A water probe's oxygen-sensing dome wears out, and this cap carries it so that users can change both by hand, without tools; it works in water at 0 to 40 °C and 2 bar (25 N inward on the dome), and 5,000 are needed a year. From the nose's 17.5 mm shoulder toward the tip, the nose is 13.6 across to 7.9 and cones to 11.8 at 9.5, with two opposite ramps 3 wide and 15 across from 1.4 to 2.7, falling away to 0 and 4.1, a key 3 wide and 1.3 high midway between them, and an 11 x 1.5 O-ring in an 11.5 groove centred at 6. The dome has a 13.7 flange from 9.6 to 10.6, a 12.5 step to 11, and a 10.2 neck with a 10 x 1.5 O-ring, and ends at 14.9; a guard of 21 bore surrounds the cap.

Changing the cap by hand calls for a snap fit, so it is moulded in PP, which flexes repeatedly. The skirt is about 1.1 mm thick. Its 14.5 bead catches the 15 mm ramps by 0.25 a side: the skirt goes oval, springs back, and the ramps' rear slopes draw the rim onto the shoulder. I estimate 40 to 50 N to pull it off, still to be tested.

The bore leaves 1.2 for the nose's 1.5 mm O-ring, a squeeze of about 20%. The bead reaches the ramps before the bore reaches the ring, so little air is trapped. A notch takes the key.

The dome's ring gets the same squeeze in a 12.6 bore, behind a 17 degree lead-in. Glue holds poorly on PP, so four lugs are heat-staked behind the flange.

The crown ends at 16, 1.1 beyond the dome, and shields it from knocks. Four scallops let water reach the dome and bubbles leave.

The model, in CadQuery:

```python
"""Sensor cap. Meets the ramps on the nose, and only then its greased O-ring, so that it traps little air; the scalloped crown shields the dome"""

from math import radians, tan
import cadquery as cq

RING_GAP = 0.8
PROBE_D = 25
NOSE_R = 8.75
CAP_Z = 57
CAP_L = 16
BEAD_R = 7.25
DOME_Z = 66.6
DOME_T = 1
NECK_R = 5.1
DOME_CORD, CAP_BORE_R, LUG_R = 1.5, 6.9, 6.4
DOME_LEAD, DOME_LEAD_ANGLE, DOME_STEP, DOME_GROOVE_W = 0.9, 17, 0.4, 1.9  # lead-in for the dome's O-ring, and the step that keeps the ring past it
DOME_SEAT, DOME_BORE_R = DOME_Z + DOME_T - CAP_Z, NECK_R + RING_GAP * DOME_CORD
CAP_LEDGE, CAP_LIP = DOME_SEAT + DOME_STEP + DOME_GROOVE_W, 0.8


def turned(*profile):
    """A profile of (r, z), revolved about z."""
    return cq.Workplane("XZ").polyline(profile).close().revolve(360, (0, 0, 0), (0, 1, 0))


staked = True

ledge, bore, back = CAP_LEDGE, DOME_BORE_R, DOME_Z - CAP_Z
lead_in = [(bore, DOME_SEAT + DOME_LEAD), (bore + DOME_LEAD * tan(radians(DOME_LEAD_ANGLE)), DOME_SEAT)]
cap = turned((7.65, 0), (NOSE_R, 0), (8.5, CAP_L), (7.7, CAP_L), (7.3, ledge + CAP_LIP), (NECK_R + 0.15, ledge + CAP_LIP), (NECK_R + 0.15, ledge), (bore, ledge), *lead_in,
             (CAP_BORE_R - 0.02, DOME_SEAT), (CAP_BORE_R + 0.04, 5), (7.2, 4.2), (7.6, 3), (7.6, 1.75), (BEAD_R, 1.2), (BEAD_R, 0.85))
for (r, z), radius in zip(lead_in, (1, 0.1)):
    cap = cap.edges("%CIRCLE").filter(lambda e: abs(e.radius() - r) < 1e-3 and abs(e.Center().z - z) < 1e-3).fillet(radius)

if staked:  # four hot pins dent the wall, and raise lugs behind the dome's flange
    lugs = turned((7, back - 1.1), (7, back), (LUG_R, back), (LUG_R, back - 0.5))
    for turn in (45, -45):
        cap = cap.union(lugs.intersect(cq.Workplane().box(PROBE_D, 2, 2 * CAP_L).rotate((0, 0, 0), (0, 0, 1), turn)))
    pin = cq.Workplane("YZ", origin=(NOSE_R, 0, back - 0.5)).circle(0.7).extrude(1.1 / 2, both=True)
    for turn in (45, 135, 225, 315):
        cap = cap.cut(pin.rotate((0, 0, 0), (0, 0, 1), turn))

# notch for the key
cap = cap.cut(cq.Workplane(origin=(0, 8, 0)).box(3.3, 3, 1.5, centered=(True, True, False)))

for plane in ("XZ", "YZ"):
    cap = cap.cut(cq.Workplane(plane).center(0, CAP_L + 4).circle(6).extrude(NOSE_R + 1, both=True))

result = cap
```
